The last gear in a toy car's drive turns the rear axle. Positions in mm along the axle, from the start of the driving pinion's teeth.

- Driving pinion: 16 teeth, module 0.5, 20 degrees, shifted +0.3, from 0 to 4.5. The axle turns once for 2.375 turns of the pinion.
- Centres: 13.65 on the floor, 13.49 to 13.88 at the limits of the wooden bearings.
- A larger wheel ends at 0. The two shafts drift by up to 0.6 against each other.
- Axle: 2 mm wire with a straight knurl, 2.1 across, from 1.75 to 5.75. The gear is pressed on at the works.
- Torque: 4.6 mN m at stall.
- Axle centre 20.5 above the floor; keep 8 clear.
- Number needed yearly: 20,000.

A ratio of 2.375 to a 16-tooth pinion means 38 teeth. At module 0.5 the tips reach 10.07 mm, which leaves 10.4 mm above the floor.

The toothed disc is 2 mm wide and sits from 1.25 to 3.25, in the middle of the pinion. After 0.6 mm of drift it is still fully in mesh and clear of the larger wheel. Teeth that rise 1.15 modules above the pitch circle suit the wandering centres.

A 2 mm disc would cover only part of the knurl, so a hub 5 mm across adds 3 mm. The whole gear then covers the knurl with 0.5 mm over at each end. The 2.02 mm bore slides along the plain wire and is 0.08 mm tight on the knurl.

It is moulded in acetal, which runs dry against the pinion. The hub tapers by 1 degree to leave the mould, and 0.3 mm lead-ins open both ends of the bore.

The model, in CadQuery:

```python
"""Axle gear. z = 0 is the disc's outer face, 1.25 mm past the start of the pinion's teeth; the hub points to +z."""

from math import acos, asin, cos, pi, radians, sin, sqrt, tan
import cadquery as cq

ROD_D = 2
LEAD_IN = 0.3
DRAFT = 1
MODULE, PRESSURE_ANGLE, BACKLASH = 0.5, 20, 0.12
WHEEL_ADDENDUM = 1.15
DEDENDUM = 1.5
ROOT_FILLET = 0.15
AXLE_TEETH = 38
GEAR_W = 2
GEAR_HUB_D, GEAR_HUB_L, HUB_FILLET = 5, 3, 0.5
AXLE_GEAR_BORE = ROD_D + 0.02  # slides along the wire and grips on the knurl
AXLE_GEAR_L = GEAR_W + GEAR_HUB_L


def circles(part, d):
    return part.edges("%CIRCLE").filter(lambda edge: abs(edge.radius() - d / 2) < 1e-4)


def gear_outline(teeth, addendum, shift=0):
    """Involute teeth, the first one on +x; each gear of a pair gives half of the backlash."""
    pressure = radians(PRESSURE_ANGLE)
    pitch_r = MODULE * teeth / 2
    base_r, root_r, tip_r = pitch_r * cos(pressure), pitch_r + MODULE * (shift - DEDENDUM), pitch_r + MODULE * (shift + addendum)
    thickness = MODULE * (pi / 2 + 2 * shift * tan(pressure)) - BACKLASH / 2
    root_angle = thickness / (2 * pitch_r) + (tan(pressure) - pressure)

    def flank(r):
        roll = acos(min(base_r / r, 1))
        angle = root_angle - (tan(roll) - roll)
        return r * cos(angle), r * sin(angle)

    # the flanks are radial below the base circle, where the root fillets meet them
    fillet_r = root_r + ROOT_FILLET
    fillet_angle = root_angle + asin(ROOT_FILLET / fillet_r)
    start_r = sqrt(fillet_r**2 - ROOT_FILLET**2)
    middle = (root_angle + fillet_angle) / 2 + 5 * pi / 4
    fillet_mid = (
        fillet_r * cos(fillet_angle) + ROOT_FILLET * cos(middle),
        fillet_r * sin(fillet_angle) + ROOT_FILLET * sin(middle),
    )
    fillet_end = (root_r * cos(fillet_angle), root_r * sin(fillet_angle))

    left = [flank(start_r + (tip_r - start_r) * k / 7) for k in range(8)]
    right = [(x, -y) for x, y in left]

    def turned(point, angle):
        x, y = point
        return x * cos(angle) - y * sin(angle), x * sin(angle) + y * cos(angle)

    step = 2 * pi / teeth
    outline = cq.Workplane("XY").moveTo(*right[0])
    for i in range(teeth):
        a, b = i * step, (i + 1) * step
        outline = (
            outline.spline([turned(p, a) for p in right[1:]], includeCurrent=True)
            .threePointArc(turned((tip_r, 0), a), turned(left[-1], a))
            .spline([turned(p, a) for p in left[-2::-1]], includeCurrent=True)
            .threePointArc(turned(fillet_mid, a), turned(fillet_end, a))
            .threePointArc(turned((root_r, 0), a + step / 2), turned((fillet_end[0], -fillet_end[1]), b))
            .threePointArc(turned((fillet_mid[0], -fillet_mid[1]), b), turned(right[0], b))
        )
    return outline.close()


hub = cq.Workplane("XY", origin=(0, 0, GEAR_W)).circle(GEAR_HUB_D / 2).extrude(GEAR_HUB_L, taper=DRAFT)
bore = cq.Workplane("XY").circle(AXLE_GEAR_BORE / 2).extrude(AXLE_GEAR_L)

gear = gear_outline(AXLE_TEETH, WHEEL_ADDENDUM).extrude(GEAR_W).union(hub)
gear = circles(gear, GEAR_HUB_D).fillet(HUB_FILLET)
gear = gear.cut(bore)
gear = circles(gear, AXLE_GEAR_BORE).chamfer(LEAD_IN)

result = gear
```
